- Holds down seventeen spring tines on a kalimba, and keeps them spaced.
- Datum: soundboard surface below the bridge rod's axis; y runs rearward, z up.
- Tines are 4 x 1.2 mm, at a pitch of 6.05 on this part. Each fans out 0.55° more than its inner neighbour.
- Their upper faces must be held at z = 10.42, y = 19.75. Each pushes up with 65 N for good, 1,105 N in all.
- Tines go in last, from the front, tail first, and are later tapped lengthwise to tune. Sideways play: 0.25 mm at most.
- Five ST3.5 screws, heads 6.6 mm across, stand at y = 26, x = 0, ±22, ±44.
- The bridge ends at y = 4.5. A backrest will be set against this part at y = 31.5.
- Damp hands, no rust.
- 20,000 a year.

Seventeen pressing edges at one height, made 20,000 times a year, suit a progressive die. The bar is a Z bent from 1.5 mm S355 strip, 105 mm long and 16 high, then tumbled and nickel-plated.

Each tine has its own window in the web, 4.4 mm wide. Side play is 0.2 mm in the middle and 0.14 at the outermost, fanned tines. Posts of 1.65 mm remain, wider than the sheet is thick, so they can be pierced. The sills at z = 6 leave about 3 mm under the tines for threading them in.

The foot runs back to y = 31.5, where its heel locates the backrest. It bends hardest at the screw line: 1,105 x 6.25 / ((105 - 5 x 4) x 1.5² / 6) ≈ 217 MPa, against a yield of 355. A lip along the top, reaching 4.25 mm in front of the web, stiffens it. The 4 mm screw holes lie clear of the bend.

CAD program (FreeCAD, mm):

```python
"""Pressure bar.

The origin lies on the soundboard below the middle of the web, 20.5 mm behind the brief's datum.
BRIDGE_Y, BAR_Y, SCREW_Y and REST_Y count from the player's end of the box; the datum is at 132 there.
"""

import FreeCAD as App
import Part
from FreeCAD import Vector
from math import acos, atan2, cos, hypot, sin, sqrt

RAIL_W, CROWN_R = 9, 6
REST_Y = 168
REST_H = 9
BRIDGE_Y = 132
BRIDGE_H = 10
ROD_D, GROOVE_D = 3, 3.1
ROD_Z = BRIDGE_H - (GROOVE_D - ROD_D) / 2
BAR_Y, BAR_L, BAR_H, BAR_T, BAR_BEND_R = 152.5, 105, 16, 1.5, 1.2
LIP, BAR_CORNER_R = 5, 3
FOOT = REST_Y - RAIL_W / 2 - BAR_Y  # the backrest is set against its heel
WINDOW_W, WINDOW_SILL = 4.4, 6  # one window a tine
SCREWS, SCREW_PITCH, SCREW_Y = 5, 22, BAR_Y + 5.5
FOOT_HOLE_D = 4
TINE_T = 1.2
TINE_PITCH = 6.05
CAMBER_R = 180
NOTES = dict(enumerate("D6 B5 G5 E5 C5 A4 F4 D4 C4 E4 G4 B4 D5 F5 A5 C6 E6".split(), -8))  # by place from the middle
PLACES = list(NOTES)


def camber_centre():
    """Centre (y, z) of the camber that lies on rod and backrest."""
    to_rod, to_rest = (CAMBER_R + TINE_T / 2 + r for r in (ROD_D / 2, CROWN_R))
    run, rise = REST_Y - BRIDGE_Y, REST_H - CROWN_R - ROD_Z
    span = hypot(run, rise)
    way = atan2(rise, run) + acos((to_rod**2 + span**2 - to_rest**2) / (2 * to_rod * span))
    return BRIDGE_Y + to_rod * cos(way), ROD_Z + to_rod * sin(way)


def edges_at(shape, *points):
    """Edges whose middle lies on one of the points."""
    return [e for e in shape.Edges if any((e.CenterOfMass - p).Length < 1e-4 for p in points)]


CAMBER_Y, CAMBER_Z = camber_centre()
WINDOW_TOP = CAMBER_Z - sqrt((CAMBER_R - TINE_T / 2) ** 2 - (CAMBER_Y - BAR_Y + BAR_T / 2) ** 2)
SCREW_XS = [(i - (SCREWS - 1) / 2) * SCREW_PITCH for i in range(SCREWS)]

# foot, web and lip, with sharp bends
profile = [
    (FOOT, 0),
    (-BAR_T / 2, 0),
    (-BAR_T / 2, BAR_H - BAR_T),
    (-LIP, BAR_H - BAR_T),
    (-LIP, BAR_H),
    (BAR_T / 2, BAR_H),
    (BAR_T / 2, BAR_T),
    (FOOT, BAR_T),
]
outline = Part.makePolygon([Vector(-BAR_L / 2, y, z) for y, z in profile + profile[:1]])
bar = Part.Face(outline).extrude(Vector(BAR_L, 0, 0))

# inside and outside of each bend
for y, z, r in [
    (BAR_T / 2, BAR_T, BAR_BEND_R),
    (-BAR_T / 2, 0, BAR_BEND_R + BAR_T),
    (-BAR_T / 2, BAR_H - BAR_T, BAR_BEND_R),
    (BAR_T / 2, BAR_H, BAR_BEND_R + BAR_T),
]:
    bar = bar.makeFillet(r, edges_at(bar, Vector(0, y, z)))

# corners of foot and lip
corners = [
    Vector(x, y, z)
    for x in (-BAR_L / 2, BAR_L / 2)
    for y, z in [(FOOT, BAR_T / 2), (-LIP, BAR_H - BAR_T / 2)]
]
bar = bar.makeFillet(BAR_CORNER_R, edges_at(bar, *corners))

windows = [
    Part.makeBox(
        WINDOW_W, 2 * BAR_T, WINDOW_TOP - WINDOW_SILL,
        Vector(k * TINE_PITCH - WINDOW_W / 2, -BAR_T, WINDOW_SILL),
    )
    for k in PLACES
]
screw_holes = [
    Part.makeCylinder(FOOT_HOLE_D / 2, BAR_T, Vector(x, SCREW_Y - BAR_Y, 0))
    for x in SCREW_XS
]

result = bar.cut(windows + screw_holes)
Part.show(result)
```
